- Holds and centres the propeller on a drone rotor that turns clockwise, seen from above. Crews take it off for each transport.
- Datum: the propeller's top face, depths downward.
- Propeller hub: 44 mm across, 12 mm thick, 10 mm bore.
- Motor shaft: starts at 12.2 mm with a 10 mm bore, 3 mm deep; below that an M8 thread runs to 29.2 mm. Its hand follows this piece.
- Two pins carry the drive torque; this piece carries none of it.
- Thrust is 220 N upward. The propeller must not rock in forward flight, which takes about 1.6 kN of clamping.
- Drag and vibration must not undo it. The anticlockwise rotors have the opposite thread, and crews must be able to tell the two apart.
- Wet, dirty, gloved hands; hook spanners are at hand.
- 450 a year.

On a clockwise rotor, drag pushes the cap anticlockwise. A left-hand thread tightens that way, so this one is left-handed, and black anodising marks it.

The head is 40 mm across and 7 mm thick, and presses on nearly the whole hub. Its knurled rim is run down by hand. Fingers can't reach 1.6 kN, so three 4 mm holes in the rim take a hook spanner for about 6 N m.

A 9.94 mm shank centres the propeller and goes on 2.3 mm into the shaft's bore, so both share one axis. Below it, 10 mm of M8 thread engages.

The weakest section is the 6.2 mm relief over the thread: 1,600 N / 30.2 mm² = 53 MPa, and 7 MPa more if all the thrust adds to it. At a friction of 0.2, about 1.6 of the 6 N m goes through the thread and twists this section: 34 MPa of shear, so √(60² + 3 × 34²) = 84 MPa in all. 6061-T6 yields at 240 MPa or more, and bears that with ease. The cap is turned and knurled, and its spanner holes are drilled.

CAD program (CadQuery, mm):

```python
"""Black propeller cap. Run down by its knurl, which is not drawn, and tightened to 6 N m with a hook spanner, so that the propeller can't rock on the motor; it comes off for transport.
Two pins carry the drive; the thread runs against the rotor, so drag can't undo it."""

import cadquery as cq

PILOT_D = 10
PROP_HUB_H = 12
CAP_D = 40
CAP_T = 7
CAP_THREAD = 8
CAP_STEM = 27
CAP_HOLES, CAP_HOLE = 3, (4, 5)  # in the rim, for a hook spanner DIN 1810 B 40-42


def half_section(points):
    """Half of a round piece's section, from (radius, z) corners."""
    return cq.Workplane("XZ").polyline(points).close()


CAP_RELIEF = (-PROP_HUB_H - 5, -PROP_HUB_H - 2.5)
CAP_SECTION = [(0, -CAP_STEM), (CAP_THREAD / 2 - 0.9, -CAP_STEM), (CAP_THREAD / 2, 0.9 - CAP_STEM), (CAP_THREAD / 2, CAP_RELIEF[0]), (3.1, CAP_RELIEF[0]), (3.1, CAP_RELIEF[1]),
               (PILOT_D / 2 - 0.53, CAP_RELIEF[1]), (PILOT_D / 2 - 0.03, CAP_RELIEF[1] + 0.5), (PILOT_D / 2 - 0.03, 0), (CAP_D / 2, 0), (CAP_D / 2, CAP_T - 1), (CAP_D / 2 - 1, CAP_T), (0, CAP_T)]

# its shank centres the propeller, and its M8 stem screws into the shaft
cap = half_section(CAP_SECTION).revolve(360, (0, 0, 0), (0, 1, 0))

hole = (
    cq.Workplane("YZ", origin=(CAP_D / 2 - CAP_HOLE[1], 0, CAP_T / 2))
    .circle(CAP_HOLE[0] / 2)
    .extrude(CAP_HOLE[1] + 1)
)
for i in range(CAP_HOLES):
    cap = cap.cut(hole.rotate((0, 0, 0), (0, 0, 1), i * 360 / CAP_HOLES))

result = cap
```
